A servomotor needs its rear end closed and its rear bearing held, 2,400 times a year. Taking the housing's rear face as zero and rearward as plus: the housing is 176 mm square, with its corners cut away beyond 62 mm from both centre lines, a Ø164 bore and four M6 tie screws at (±76, ±46); the 62 × 16 mm bearing sits from −3 to +13 and carries up to 3.4 kN across the shaft. At +22 stand a Ø104 brake of 65 N m, held by three M5 screws on Ø88 that reach 13 mm in, four cover posts with 10 mm M5 studs at (±40, ±63), and a 146 mm square cover that partly overlaps the tie screws and, on its socket side (+X), is hollow out to 74.5 mm from the centre; winding leads must pass through there, and the motor gets hosed down.

Three neighbours must share one centre: housing, bearing and brake. I mill the piece from 6061-T6 plate. Nearly every face needs cutting anyway, so a casting would save little, and plate has no pores to let water in.

A 3 mm spigot, Ø163.88, centres it in the housing. The bearing goes into a Ø62.03 seat from the front, set with retaining compound. At 3.4 kN the seat carries 3,400 / (62 × 16) = 3.4 MPa, which aluminium stands easily. A 9 mm lip, open to Ø52, backs the outer ring.

The plate is 22 mm thick and follows the housing's notched outline, so the motor's mounting screws stay in reach at the corners. The tie screws' heads are sunk 12 mm, because the cover stands partly over them; 10 mm of metal remains beneath.

The brake's threads are 14.5 mm deep and the posts' 11.5. The brake's screws can't centre it: M5 in its Ø5.5 holes would let it sit 0.25 mm off, and its disc's hub has only 0.2 mm of room all round. So a rim, 3 mm high and 4 mm thick, stands on the plate round the brake. It is bored to Ø104.05 H7, true to the Ø52 hole, which is cut in one setting with the bearing's seat. I ask for the brake to be bought with its outside turned to Ø104 h8. It then sits at most (0.05 + 0.035 + 0.054) / 2 = 0.07 mm off in the rim, which leaves 0.13 mm round the hub. The brake needs its 24 V on while it goes in, as its springs otherwise hold the disc where it lies. The leads pass through an 8 mm hole 68 mm from the centre, clear of the brake and inside the cover's socket side. Flange sealant closes the joints with the housing and the cover.

The part in CadQuery (millimetres):

```python
"""Large motor shield.

z runs rearward from the motor's mounting face; the housing's rear face, the brief's zero, lies at z = 148.
"""

import math
import cadquery as cq

SPIGOT_PLAY = 0.12  # off the milled spigots of the motors
BOND = 0.03  # on a seat in which a bearing is set with retaining compound
LEAD_IN = 0.8
PITCH = {5: 0.8}
CLEAR = {6: 6.6}
CAP_HEAD = {6: (10, 5)}  # ISO 4762: head, key

body, notch = 176, 62
stack, shield_z = 148, 170
stator = 164
outside, width = 62, 16  # rear bearing
tie, tie_x, tie_y = 6, 76, 46
screw, screw_x, screw_y = 5, 40, 63
brake_d, brake_deep = 104, 34
brake_screw, long, brake_r = 5, 50, 44

SPIGOT_IN = 3
TIE_SINK = 12
BRAKE_RIM = (4, 3, 0.05)  # thickness, height and play of the raised rim that centres the brake


def core_hole(d, depth):
    """Diameter and depth of the drill under a thread."""
    return d - PITCH[d], depth + 2.5 * PITCH[d]


def tapped(spots, d, depth):
    core, deep = core_hole(d, depth)
    tip = deep + core / 2 * math.tan(math.radians(20))
    tool = (
        cq.Workplane("XZ")
        .polyline([(0, 0), (d / 2, 0), (d / 2, -depth), (core / 2, -depth), (core / 2, -deep), (0, -tip)])
        .close()
        .revolve(360, (0, 0), (0, 1))
        .val()
    )
    return cq.Workplane("XY", origin=(0, 0, shield_z)).pushPoints(spots).eachpoint(lambda loc: tool.moved(loc))


def notched_square(side_length, notch, height, r=8):
    """A motor's section: a square whose corners give way to the mounting screws."""
    centered = (True, True, False)
    bar = cq.Workplane("XY").box(side_length, 2 * notch, height, centered=centered).edges("|Z").fillet(6)
    cross = bar.union(bar.rotate((0, 0, 0), (0, 0, 1), 90))
    inner = cq.selectors.BoxSelector((-notch - 1, -notch - 1, -1), (notch + 1, notch + 1, height + 1))
    return cross.edges("|Z").edges(inner).fillet(r)


def mirrored(x, y):
    return [(sx * x, sy * y) for sx, sy in ((1, 1), (-1, 1), (-1, -1), (1, -1))]


rim, high, play = BRAKE_RIM
low, top = stack - SPIGOT_IN, shield_z + high
lead_hole_x = stator / 2 - 14

shield = (
    notched_square(body, notch, shield_z - stack)
    .translate((0, 0, stack))
    .union(cq.Workplane("XY", origin=(0, 0, low)).circle((stator - SPIGOT_PLAY) / 2).extrude(SPIGOT_IN))
    .union(cq.Workplane("XY", origin=(0, 0, shield_z)).circle(brake_d / 2 + rim).extrude(high))
)

# bearing seat, shaft passage and brake seat
seat_r = (outside + BOND) / 2
passage_r = (outside - 10) / 2
brake_seat_r = (brake_d + play) / 2
bore = (
    cq.Workplane("XZ")
    .polyline([
        (0, low),
        (seat_r + LEAD_IN, low),
        (seat_r, low + LEAD_IN),
        (seat_r, low + width),
        (passage_r, low + width),
        (passage_r, shield_z),
        (brake_seat_r, shield_z),
        (brake_seat_r, top - LEAD_IN),
        (brake_seat_r + LEAD_IN, top),
        (0, top),
    ])
    .close()
    .revolve(360, (0, 0), (0, 1))
)
shield = shield.cut(bore)

# tie screws and lead hole
rear_face = cq.Workplane("XY", origin=(0, 0, shield_z))
shield = (
    shield.copyWorkplane(rear_face)
    .pushPoints(mirrored(tie_x, tie_y))
    .cboreHole(CLEAR[tie], CAP_HEAD[tie][0] + 1, TIE_SINK)
    .copyWorkplane(rear_face)
    .pushPoints([(lead_hole_x, 0)])
    .hole(8)
)

# threads for the cover and the brake
brake_spots = [
    (brake_r * math.cos(math.radians(a)), brake_r * math.sin(math.radians(a))) for a in (60, 180, 300)
]
shield = shield.cut(tapped(mirrored(screw_x, screw_y), screw, 2 * screw + 1.5))
shield = shield.cut(tapped(brake_spots, brake_screw, long - brake_deep - 1.5))

result = shield
```
